If someone lowers a hoist's hook until the chain has run out, the chain's end pulls on an anchor, and this pin holds the anchor in the body.

Requirements, measured from the middle between the side plates:

- Plates from 20 to 25 mm on both sides, with 10.5 mm holes.
- The anchor swings on the pin. Its barrel has a 12.5 mm bore and reaches 19.3 mm to each side.
- One plate carries a 2 mm cover with a 10 mm hole over the pin. The pin may stand up to 3 mm proud of it. The other plate's outer face must stay clear.
- Load: 14.7 kN across the pin, shared by the plates, rarely but without warning.
- The pin goes in while the body is open and must need no fastener.

The rare full load settles this pin. Each plate takes 7.4 kN. On a 10.1 mm journal that is 92 MPa in shear. Bending in the middle is worse: with the load spread along the barrel it is 7.4 kN x 12.9 mm, about 560 MPa on 12 mm. So I use 42CrMo4, hardened after turning to yield at about 1,000 MPa.

The middle is 12 mm and 38.6 mm long, as long as the anchor's barrel, so the barrel bears along all of it. Its shoulders are larger than the 10.5 mm holes, so the closed plates trap the pin and it needs no clip or nut. The 0.5 mm of play in the barrel lets the anchor swing freely.

With the pin in the middle, the journal under the cover ends 0.2 mm inside its plate's outer face. The other journal is shorter, because the shoulders stop 0.7 mm short of the plates and the pin can slide. If it too ended 0.2 mm inside, it could come to stand 0.5 mm out of the plate without a cover, whose face must stay clear. So it ends 24 mm from the middle, and stays at least 0.3 mm inside. A 7.6 mm tip runs on through the cover's hole and ends 1 mm proud.

CAD program (build123d, mm):

```python
"""Tail pin."""

from build123d import *

GAP, PLATE_T = 40, 5
FACE = GAP / 2 + PLATE_T
TAIL_PIN_D = 12
TAIL_HOLE = 10.5
JOURNAL_D = 8  # the tip, before play is taken off
PLAY = 0.2
ROUGH_PLAY = 0.7
GEAR_COVER_T = 2


def turned(*points):
    """A half section of (radius, z) or (radius, z, fillet) points, revolved about Z."""
    with BuildPart() as part:
        with BuildSketch(Plane.XZ):
            add(rounded([(*point, 0)[:3] for point in points]))
        revolve(axis=Axis.Z)
    return part.part


def stepped(start, steps, ends=0.5):
    """Half section of a shaft with chamfered ends; each step is (diameter, z of its end), and a cone adds its diameter there."""
    points, z = [], start
    for d, end, *cone in steps:
        points, z = points + [(d / 2, z), ([d, *cone][-1] / 2, end)], end
    first, last = points[0][0], points[-1][0]
    return [(0, start), (first - ends, start), (first, start + ends), *dict.fromkeys(points[1:-1]), (last, z - ends), (last - ends, z), (0, z)]


def rounded(corners):
    """An outline from (x, y, radius) corners."""
    with BuildSketch() as outline:
        Polygon(*[c[:2] for c in corners], align=None)
        for x, y, radius in corners:
            if radius:
                fillet(outline.vertices().sort_by_distance((x, y, 0))[0], radius)
    return outline.sketch


INSIDE, JOURNAL = GAP / 2 - ROUGH_PLAY, JOURNAL_D - 2 * PLAY
TAIL_JOURNAL = TAIL_HOLE - 2 * PLAY
# The first journal stays 0.3 inside the bare plate when the pin slides by ROUGH_PLAY
TAIL_PIN = stepped(-FACE + ROUGH_PLAY + 0.3, [(TAIL_JOURNAL, -INSIDE), (TAIL_PIN_D, INSIDE), (TAIL_JOURNAL, FACE - PLAY), (JOURNAL, FACE + GEAR_COVER_T + 1)])

result = turned(*TAIL_PIN)
```
